On the moving crossbar of a sheet folder's back gauge, each of eleven stop arms needs a holder in which it can dip by 1°, which makes 660 a year. Measured from the middle of the bar's flat top, the bar has lengthwise slots 8.2 mm wide at 20 mm ahead and 20 mm behind, the rear one with an M8 thread under its 4.5 mm lips; the 12 mm wide arm turns on a 6 mm pin 23 mm up, rests its heel, 33 to 45 mm behind the pin, at 13 mm up, and is pushed up by a coil spring 8 mm across and 14 mm long, whose top is 36 mm ahead and 17 mm up. The sheet may push the arm to the rear with the drive's rated 2 kN at 51 mm up, and the holder has at least 140 mm of width between the table's slats or side covers and must stay below the sheet, 49 mm up.

The holder is a fork, milled from sawn aluminium bar, which keeps the moving gauge light. Its block is 30 × 90 × 31 mm, long enough to put a floor under the arm's heel. The 12.4 mm wide fork leaves the arm 0.2 mm on each side, and the pin presses into both 8.8 mm walls. The heel's reaction, 2 × 28 / 39 = 1.4 kN, brings the pin's load to 2.5 kN, and 2,500 N / (6 × 17.6) gives only 24 MPa.

A tongue 8 mm wide and 4 mm deep lies in the bar's front slot. It holds the fork square and takes the sheet's push at 2,000 N / (30 × 4) = 17 MPa, so the screw needn't hold by friction alone.

The M8 screw goes into the rear slot. Its head sits in a 15 mm counterbore, 0.5 mm below the floor, where the arm passes over it and the heel still finds solid metal behind. An 8.5 mm pocket, 10 mm deep, keeps the spring upright and sets its fitted length.

CAD program (OpenSCAD, mm):

```openscad
// Stop holder.

$fn = 96;

eps = 0.01;

CLEAR = 9;  // M8, ISO 273 medium
SINK = [15, 8.5];  // counterbore for M8 ISO 4762: diameter, depth
GUIDE_BEAM = [50, 70, 5];
BEAM_Z = 861;
WAY_PAD_T = 10;
GUIDE_Z = BEAM_Z + GUIDE_BEAM[1] + WAY_PAD_T;
CARRIAGE_H = 30;
SADDLE = [140, 15];
BAR = 80;
BAR_SLOTS = [-20, 20];
BAR_Z = GUIDE_Z + CARRIAGE_H + SADDLE[1];

// its tongue lies in the crossbar's front slot, and its screw in the rear one
HOLDER = [30, 90, 31];
HOLDER_FORK = 12.4;
HOLDER_FLOOR = 13;
HOLDER_TONGUE = [8, 4];

// reamed so much under in the holder, and over in the stop;
// it lies below the sheet, whose push holds the head up
STOP_PIN = 6;
STOP_PIN_Z = 1089;
STOP_PIN_FIT = 0.03;
STOP_HUB = 16;

STOP_SPRING = [8, 1, 14];  // outside, wire and fitted length
STOP_SPRING_Y = 36;
STOP_SPRING_SEAT = [8.5, 2];  // its pockets' diameter, and the depth of the one in the stop
STOP_SPRING_TOP = STOP_PIN_Z - STOP_HUB / 2 + STOP_SPRING_SEAT[1];

HOLDER_PIN_Z = STOP_PIN_Z - BAR_Z - BAR;
HOLDER_POCKET_Z = STOP_SPRING_TOP - STOP_SPRING[2] - BAR_Z - BAR;

width = HOLDER[0];
length = HOLDER[1];
height = HOLDER[2];
tongue = HOLDER_TONGUE[0];
depth = HOLDER_TONGUE[1];
rear = BAR_SLOTS[0];
front = BAR_SLOTS[1];

// A box between three spans.
module block(xs, ys, zs) {
    translate([xs[0], ys[0], zs[0]])
        cube([xs[1] - xs[0], ys[1] - ys[0], zs[1] - zs[0]]);
}

// A cylinder that starts at the point and runs up.
module drill(point, d, depth) {
    translate(point)
        cylinder(d = d, h = depth);
}

module holder() {
    difference() {
        union() {
            block([-width / 2, width / 2], [-length / 2, length / 2], [0, height]);
            block([-width / 2, width / 2], [front - tongue / 2, front + tongue / 2], [-depth, eps]);
        }
        block([-HOLDER_FORK / 2, HOLDER_FORK / 2], [-length, length], [HOLDER_FLOOR, height + eps]);
        drill([0, rear, -eps], CLEAR, height);
        drill([0, rear, HOLDER_FLOOR - SINK[1]], SINK[0], height);
        drill([0, STOP_SPRING_Y, HOLDER_POCKET_Z], STOP_SPRING_SEAT[0], HOLDER_FLOOR);
        translate([-width / 2 - eps, 0, HOLDER_PIN_Z])
            rotate([0, 90, 0])
                cylinder(d = STOP_PIN - STOP_PIN_FIT, h = width + 2 * eps);
    }
}

holder();
```
